Closes the open input side of a strain-wave reducer in a robot's wrist, carries the outer bearing of its input shaft and keeps the grease in.

- Datum: the reducer's outer face; inward is positive.
- Reducer: 90 mm flange, 53 mm opening, eight M4 screws on an 81 mm circle, the first at 22.5°. Its face holds an O-ring, 62 mm bore and 1.5 mm cord.
- Bearing: 12 × 24 × 6 mm, from 4 to 10 mm.
- Lip seal: 15 × 24 × 5 mm, on a shaft land that runs from -2.5 to 4 mm.
- A pulley turns from -2.5 mm outward. The wave generator's cam turns from 10.5 mm inward.
- Loads: 89 N of belt pull at peak, besides its pretension, and up to 116 N of thrust on the bearing, outward when the motor drives and inward when the load does.
- About 3200 rpm; grease inside, 300 pieces a year.

Bearing and seal have to share 13 mm between the pulley and the cam, so I stack them in one turned piece of aluminium 6061-T6, 12 mm deep. Each turning neighbour is left 0.5 mm.

The flange is 2 mm thick and flat, and closes on the reducer's O-ring. The reducer's own eight screws pass through it, so it needs none of its own. A spigot of 52.96 mm, 3 mm long, centres it in the 53 mm opening. Spigot, flange face and bearing seat are turned in one chucking, so the shaft runs true to the reducer.

A 30 mm hub leaves 3 mm of wall round the bearing, which is pressed in with 0.01 mm of interference. The seal goes in from the other side. Between the two stands a 1 mm rib with a 21 mm bore, which backs the outer ring against outward thrust. Its shear is 116 / (π × 24 × 1) = 1.5 MPa.

Inward, a press fit alone would let go of the ring when warm: at 40 K of warming the aluminium has outgrown the steel by 24 × 40 × 0.000011 = 0.011 mm, more than the interference. The fit then holds none of the 116 N of inward thrust, and the cam, 0.5 mm away, leaves no room for a circlip. So I have the bearing pressed in with retaining compound on its outer ring, kept off the balls. Over 5 mm of seat the compound bears 116 / (π × 24 × 5) = 0.3 MPa, a small part of its strength.

CAD program (OpenSCAD, mm):

```openscad
// Bearing cap. z rises inward; z = 0 is the bearing's outer end, 4 mm inward of the reducer's outer face.

$fn = 192;
eps = 0.5;

fit = 0.04;
clearance = 4.5;  // M4

// J5, ratio 51 with the ring as output; an open hat unit, without input shaft
wave_flange = 90;
wave_f0 = -4;
wave_circle = 81;
wave_screws = 8;
wave_start = 22.5;
wave_neck = 56;
wave_cup = wave_neck - 3;  // The bore of the flexspline.

bearing_outside = 24;
bearing_width = 6;
seal_outside = 24;
seal_width = 5;
input_grip = 0.01;  // interference of the bearing's outer ring, which goes in with retaining compound

cap_thickness = 2;
cap_spigot = 3;
cap_hub = 30;
cap_rib = 21;
cap_chamfer = 0.5;

cap_face = wave_f0 - cap_thickness;

module bearing_cap_profile() {
    flange = (wave_flange - fit) / 2;
    pilot = (wave_cup - fit) / 2;
    seat = (bearing_outside - input_grip) / 2;
    seal = seal_outside / 2;
    hub = cap_hub / 2;
    rib = cap_rib / 2;
    floor_z = cap_face + seal_width;
    spigot_z = wave_f0 + cap_spigot;
    c = cap_chamfer;

    polygon([
        // outside
        [flange, cap_face],
        [flange, wave_f0],
        [pilot, wave_f0],
        [pilot, spigot_z - c],
        [pilot - c, spigot_z],
        [hub, spigot_z],
        [hub, bearing_width - c],
        [hub - c, bearing_width],
        // bore
        [seat + c, bearing_width],
        [seat, bearing_width - c],
        [seat, 0],
        [rib, 0],
        [rib, floor_z],
        [seal, floor_z],
        [seal, cap_face + c],
        [seal + c, cap_face]
    ]);
}

// Evenly spaced holes on the bolt circle.
module cap_holes() {
    for (k = [0 : wave_screws - 1])
        rotate([0, 0, wave_start + 360 * k / wave_screws])
            translate([wave_circle / 2, 0, cap_face - eps])
                cylinder(d = clearance, h = cap_thickness + 2 * eps);
}

difference() {
    rotate_extrude() bearing_cap_profile();
    cap_holes();
}
```
